A side panel of a wafer saw has two windows through which operators turn the knobs of a row of flow meters. Each window needs a deep, smooth edge, so that fingers do not meet the sharp back edge of the sheet.

- Panel: painted steel sheet, 1.5 mm thick. Each window is 202 mm wide and 122 mm high, with corners of 3 mm radius.
- The edge goes on the back of the sheet. Nothing may show on the panel's outer face or narrow the window.
- Meters and blanking pieces stand in the window. From its centre they reach 96.5 mm to either side, 59 mm up and 53 mm down. The tallest, the blanking pieces, start 8.5 mm behind the sheet's back, and the meters' knobs stick out through the window.
- The plate that carries them is 28.5 mm behind the sheet's back.
- Load: hands only. Indoors, dry side of the machine.
- 400 a year, two for each machine.

The edge is a frame of 2 × 12 mm flat bar in S235, bent round four corners. At 400 a year this needs no tool of its own, and the closed corners leave a single joint. The ends meet in the middle of the top side with a 0.5 mm gap for the weld.

The inside measures 202 × 122 mm with 3 mm corners, so it runs on flush from the cut-out. Set inside the window instead, the 2 mm bar would touch the tallest blanking piece, which has just 61 − 59 = 2 mm above it.

With the sheet, the 12 mm depth gives fingers a wall of 13.5 mm, and it still ends 16.5 mm short of the plate behind. TIG stitches on the back hold the frame and stay out of sight. Mild steel welds readily to the panel, and both are then powder coated together.

The part in build123d (millimetres):

```python
"""Window edge. The turned-in edge of a meter window."""

from build123d import *

def about(centre, size):
    return centre - size / 2, centre + size / 2


def length(span):
    return span[1] - span[0]


METER_WINDOW_Y, METER_WINDOW_Z = (147, 349), ((1448, 1570), (1291, 1413))
WINDOW_EDGE, WINDOW_CORNER, WINDOW_BUTT = (2, 12), 3, 0.5  # flat bar, its inside radius and the gap at its weld
CUT = Mode.SUBTRACT
WAYS = {"+X": (1, 0, 0), "-X": (-1, 0, 0), "+Y": (0, 1, 0), "-Y": (0, -1, 0), "+Z": (0, 0, 1), "-Z": (0, 0, -1)}


def way(word):
    return Vector(WAYS[word] if isinstance(word, str) else word)


def across(axis, at):
    """The sketch plane across an axis; its coordinates are the other two, in the order x, y, z."""
    return {"X": Plane.YZ.offset(at), "Y": Plane.XZ.offset(-at), "Z": Plane.XY.offset(at)}[axis]


def pull(sketch, axis, span, mode):
    extrude(sketch.sketch, amount=max(span) - min(span), dir=way("+" + axis), mode=mode)


def block(x, y, z, mode=Mode.ADD):
    with Locations((min(x), min(y), min(z))):
        Box(max(x) - min(x), max(y) - min(y), max(z) - min(z), align=Align.MIN, mode=mode)


def pads(size, axis, span, centres=((0, 0),), r=0, mode=Mode.ADD):
    """Rectangular pads, pockets or windows along an axis, with corners of radius r."""
    with BuildSketch(across(axis, min(span))) as rectangles:
        with Locations(*centres):
            RectangleRounded(*size, r) if r else Rectangle(*size)
    pull(rectangles, axis, span, mode)


(thick, deep), wide, high = WINDOW_EDGE, length(METER_WINDOW_Y), length(METER_WINDOW_Z[0])
with BuildPart() as edge:
    pads((wide + 2 * thick, high + 2 * thick), "Z", (0, deep), r=WINDOW_CORNER + thick)
    pads((wide, high), "Z", (0, deep), r=WINDOW_CORNER, mode=CUT)
    block(about(0, WINDOW_BUTT), (0, high), (0, deep), CUT)

result = edge.part
```
